The liquid tank of a spraying drone hangs between its two landing legs, on a crosspiece in each. Design the crosspiece. Datum: its middle, y along it.

- At each end a clamp with a 19.05 mm round seat grips it from y = 136 outward, with a 3 mm spring pin at 149, tilted 26 degrees from level.
- The legs' struts, also 19.05 mm tube, cross at y = ±176, spread at 23 degrees. The crosspiece must not touch them.
- The tank hangs on two level M6 screws at y = ±75, each inside a 9.4 mm sleeve with a 13 mm flange. The sleeve takes the screw's clamping force.
- In a 3 g landing each screw pushes down with 173 N.
- Wet, with chemicals.
- 600 a year.

Round seats of 19.05 mm at both ends call for plain 3/4 inch tube, sawn and drilled. I take 6061-T6 with a 1.5 mm wall, anodised after drilling against the wet and the chemicals.

Between the tank's screws the landing moment is 173 N x 101 mm = 17.5 N m, counted from the struts' axes. The holes for the sleeves are 9.6 mm and run level, so they cut the tube's sides near the neutral axis and cost only about 8 % of its stiffness. The stress there is about 56 MPa, so no reinforcement is needed.

The length is 322 mm. Square-cut ends then clear the slanting struts by about 0.8 mm, while 25 mm of tube lies in each clamp.

A 3 mm hole near each end, drilled at the clamp's 26 degree tilt, takes the pin. The pins set the rail's place and roll, so the sleeve holes come out level and the tank's offset weight can't twist it in the clamps.

The part in CadQuery (millimetres):

```python
"""Rail."""

import math
import cadquery as cq

SKID_DROP = 388
LEG_D, LEG_WALL = 19.05, 1.5  # 3/4 inch tube
PLATE_T = 3.04
PLATE_GAP = 46
FLOOR = -PLATE_GAP / 2
BELLY = FLOOR - PLATE_T
LEG_LEAN = 26
LEG_SPLAY = 23
LEG_TOP_Y = 78
LEG_H = (SKID_DROP + BELLY) / math.cos(math.radians(LEG_LEAN))  # in the leg's plane, skid to hub
LEG_CORNER_Y = LEG_TOP_Y + LEG_H * math.tan(math.radians(LEG_SPLAY))
RAIL_Z = -234
RAIL_H = (SKID_DROP + RAIL_Z) / math.cos(math.radians(LEG_LEAN))
TEE_Y = LEG_CORNER_Y - RAIL_H * math.tan(math.radians(LEG_SPLAY))
RAIL_L = 322
TEE_PINS = [(0, 0), (-27, 0)]
TEE_PIN_D = 3
SADDLE_Y = 75
SLEEVE_HOLE = 9.6


def cos(a):
    return math.cos(math.radians(a))


def sin(a):
    return math.sin(math.radians(a))


saddle_holes = (
    cq.Workplane("YZ")
    .pushPoints([(s * SADDLE_Y, 0) for s in (1, -1)])
    .circle(SLEEVE_HOLE / 2)
    .extrude(LEG_D, both=True)
)

pin_plane = cq.Plane(origin=(0, 0, 0), xDir=(0, 1, 0), normal=(cos(LEG_LEAN), 0, sin(LEG_LEAN)))
pin_holes = (
    cq.Workplane(pin_plane)
    .pushPoints([(s * (TEE_Y + TEE_PINS[1][0]), 0) for s in (1, -1)])
    .circle(TEE_PIN_D / 2)
    .extrude(LEG_D, both=True)
)

result = (
    cq.Workplane("XZ")
    .circle(LEG_D / 2)
    .circle(LEG_D / 2 - LEG_WALL)
    .extrude(RAIL_L / 2, both=True)
    .cut(saddle_holes)
    .cut(pin_holes)
)
```
